Needed: the plate that holds the lower thrust bearing of a robot's vertical lift screw. Datum: screw axis and the plate's underside, x toward the robot's back.

- From below comes a bearing housing with a 94 mm pilot, its flange against the underside, and four M8 screws on a 112 mm circle at 0°, 90°, 180° and 270°.
- Three posts stand under it at (−95, 0) and (72, ±70), each with a 22 mm spigot 6 mm long and an M16 screw through it.
- Two buffers, 50 mm across and 40 mm high on M10 studs, stop the carriage at (−41, ±62). Their tops must lie 78 mm above the datum.
- Keep within x = −130 to 95 and y = ±95.

The screw pulls up with 45 kN at peak. Indoors, greasy, 60 a year.

The buffers settle the thickness: 78 − 40 = 38 mm. The question is whether that is strong enough.

By balance about the screw, the single post at x = −95 takes 72/167 of the pull, 19.4 kN. That bends the plate by 19,400 × 95 = 1.84 kN m across the big bore. There the plate is 179 mm wide, less 94 for the bore and 18 for two screw holes. The 67 mm left gives 16,100 mm³ and 114 MPa, counted without the housing's spread. S355 has a wide margin over that.

The outline is a band drawn round the five supports, 20 mm about each post and 27 mm about each buffer, so every buffer stands fully on steel. Post recesses are 6.5 mm deep, to seat on the face and not on the spigot. The plate is milled, so that housing and posts bear on one flat underside.

The part in build123d (millimetres):

```python
"""Lift deck."""

import math
from functools import cache
from build123d import *

LIFT_DECK = 38
HOUSING_PILOT = 94
HOUSING_BOLTS, HOUSING_TURNS = (4, 112, 45), {"Lift": 45, "Reach": 90}
BUFFERS = {"Lift": (50, 40, 10), "Reach": (40, 30, 8)}  # diameter, height, stud; the lift leaves them 12 to 15 mm of squeeze, the reach 7 to 10
LIFT_BUFFERS = [(-41, 62), (-41, -62)]
DECK_POSTS, POST_SPIGOT = [(-95, 0), (72, 70), (72, -70)], (22, 6)
THREADS = {3: (0.5, 3.4, 5.5, 2.5, 6.5), 4: (0.7, 4.5, 7, 3, 8), 5: (0.8, 5.5, 8.5, 4, 10), 6: (1, 6.6, 10, 5, 11), 8: (1.25, 9, 13, 6, 14),
           10: (1.5, 11, 16, 8, 17), 12: (1.75, 13.5, 18, 10, 20), 16: (2, 17.5, 24, 14, 26)}


def polar(radius, angle):
    return radius * math.cos(math.radians(angle)), radius * math.sin(math.radians(angle))


def ring(count, circle, first=0):
    return [polar(circle / 2, first + 360 * k / count) for k in range(count)]


def tangents(discs):
    """The straights of a string laid anticlockwise round the circles: start, end and heading of each."""
    lines = []
    for (x0, y0, r0), (x1, y1, r1) in zip(discs, discs[1:]):
        heading = math.atan2(y1 - y0, x1 - x0) + math.asin((r0 - r1) / math.hypot(x1 - x0, y1 - y0))
        out = Vector(math.sin(heading), -math.cos(heading))
        lines.append((Vector(x0, y0) + out * r0, Vector(x1, y1) + out * r1, heading))
    return lines


def string(discs):
    edges, lines = [], tangents(discs)
    for k, (start, end, heading) in enumerate(lines):
        if (end - start).length > 1e-6:
            edges.append(Edge.make_line(start, end))
        if k + 1 < len(lines) and (lines[k + 1][0] - end).length > 1e-6:
            edges.append(Edge.make_tangent_arc(end, (math.cos(heading), math.sin(heading), 0), lines[k + 1][0]))
    return edges


def face_of(edges, plane):
    face = Face(Wire(edges))
    return plane * (face if face.normal_at().Z > 0 else -face)


def wrap(discs, plane=Plane.XY):
    """The face inside a closed string round the circles (x, y, radius)."""
    edges = string([*discs, *discs[:2]])
    return face_of(edges[:len(edges) - len(string(discs[:2]))], plane)


def top(z):
    return Plane.XY.offset(z)


def under(z):
    """Looking up at z; y is reversed."""
    return Plane((0, 0, z), x_dir=(1, 0, 0), z_dir=(0, 0, -1))


def holes(points, d, plane, depth, lead_in=0):
    """Plain holes down from the plane."""
    with Locations(*(plane.location * Pos(x, y) for x, y in points)):
        Cylinder(d / 2, depth, align=(Align.CENTER, Align.CENTER, Align.MAX), mode=Mode.SUBTRACT)
        if lead_in:
            Cone(d / 2, d / 2 + lead_in, lead_in, align=(Align.CENTER, Align.CENTER, Align.MAX), mode=Mode.SUBTRACT)


def clearance(points, thread, plane, depth, sunk=0):
    holes(points, THREADS[thread][1], plane, depth)
    if sunk:
        holes(points, THREADS[thread][4], plane, sunk)


CENTRE = [(0, 0)]


@cache
def make_lift_deck():
    count, circle, first = HOUSING_BOLTS
    with BuildPart() as deck:
        extrude(wrap([(*DECK_POSTS[0], 20), (*LIFT_BUFFERS[1], 27), (*DECK_POSTS[2], 20), (*DECK_POSTS[1], 20), (*LIFT_BUFFERS[0], 27)]), LIFT_DECK)
        holes(CENTRE, HOUSING_PILOT, under(0), LIFT_DECK, 1)
        clearance(ring(count, circle, first + HOUSING_TURNS["Lift"]), 8, top(LIFT_DECK), LIFT_DECK)
        clearance(DECK_POSTS, 16, top(LIFT_DECK), LIFT_DECK)
        holes(DECK_POSTS, POST_SPIGOT[0], under(0), POST_SPIGOT[1] + 0.5)
        holes(LIFT_BUFFERS, BUFFERS["Lift"][2], top(LIFT_DECK), LIFT_DECK)
    return deck.part


result = make_lift_deck()
```
